A carrier's hollow pivot tube sticks out through the hull wall, with one bearing in the wall. This part holds the tube's second bearing, inside the hull. Datum: the tube's axis, and the plane where four pillars end; depths count away from the wall.

- Pillars at 90 mm radius, 45° off the vertical, 18 mm outside. Each ends in a spigot, 12.98 mm across and 3 mm long, which must locate the part.
- An M10 screw comes through each pillar and reaches 17.4 mm past the datum plane.
- Bearing 50 x 72 x 12 mm, one face in the datum plane, its outer ring held against moving inward.
- Behind it sits a retaining ring, 57 mm across.
- Radial load 7.5 kN, when two diagonal wheels carry the machine.
- Hull floor 102 mm below the axis.
- Dry inside; low mass. 80 a year.

The bearing must line up with the one in the wall, so its seat and the four spigot holes are milled in one clamping. The blank is laser-cut from 15.88 mm 6061-T6 plate.

The seat is 71.98 mm across, a light press fit, and 12 mm deep. Behind it a 64 mm hole leaves a 4 mm ledge for the outer ring and lets the retaining ring pass. At 7.5 kN the seat sees 7,500 / (72 x 12) = 8.7 MPa.

Each corner has a 13 mm recess, 3.5 mm deep, so the spigot centres the plate but never bottoms. Below it the plate is tapped M10 right through, which gives 12.4 mm of thread and needs no nuts.

The corners are rounded at 13 mm about the screws. Four scallops between them take out idle metal and still leave 18 mm beside the bearing seat. The lowest edge stays about 25 mm above the floor.

The model, in FreeCAD:

```python
"""Support plate. z = 0 is the face away from the wall; the pillars end at z = SUPPORT_T, and depths count down from there."""

import math
import FreeCAD as App
import Part
from FreeCAD import Vector

PRESS = 0.02
B6910 = (50, 72, 12)
SUPPORT_T = 15.88
PILLAR_R = 90
PILLAR_SPIGOT = 13
PILLAR_SEAT = 3.5


def polar(radius, angle):
    return radius * math.cos(math.radians(angle)), radius * math.sin(math.radians(angle))


def circle_of(radius, count, start=0):
    return [polar(radius, start + 360 * k / count) for k in range(count)]


PILLARS = circle_of(PILLAR_R, 4, 45)
SUPPORT_RELIEF, SUPPORT_SCALLOP = 64, (122, 68)
scallops = (0, 90, 180, 270)

half = PILLARS[0][0] + 13
plate = Part.makeBox(2 * half, 2 * half, SUPPORT_T, Vector(-half, -half, 0))
plate = plate.makeFillet(13, [e for e in plate.Edges if e.BoundBox.ZLength > SUPPORT_T / 2])

for a in scallops:
    plate = plate.cut(Part.makeCylinder(SUPPORT_SCALLOP[1], SUPPORT_T, Vector(*polar(SUPPORT_SCALLOP[0], a), 0)))
plate = plate.cut(Part.makeCylinder(SUPPORT_RELIEF / 2, SUPPORT_T))
plate = plate.cut(Part.makeCylinder((B6910[1] - PRESS) / 2, B6910[2], Vector(0, 0, SUPPORT_T - B6910[2])))
for p in PILLARS:
    plate = plate.cut(Part.makeCylinder(10 / 2, SUPPORT_T, Vector(*p, 0)))  # M10
    plate = plate.cut(Part.makeCylinder(PILLAR_SPIGOT / 2, PILLAR_SEAT, Vector(*p, SUPPORT_T - PILLAR_SEAT)))

result = plate.removeSplitter()
Part.show(result)
```
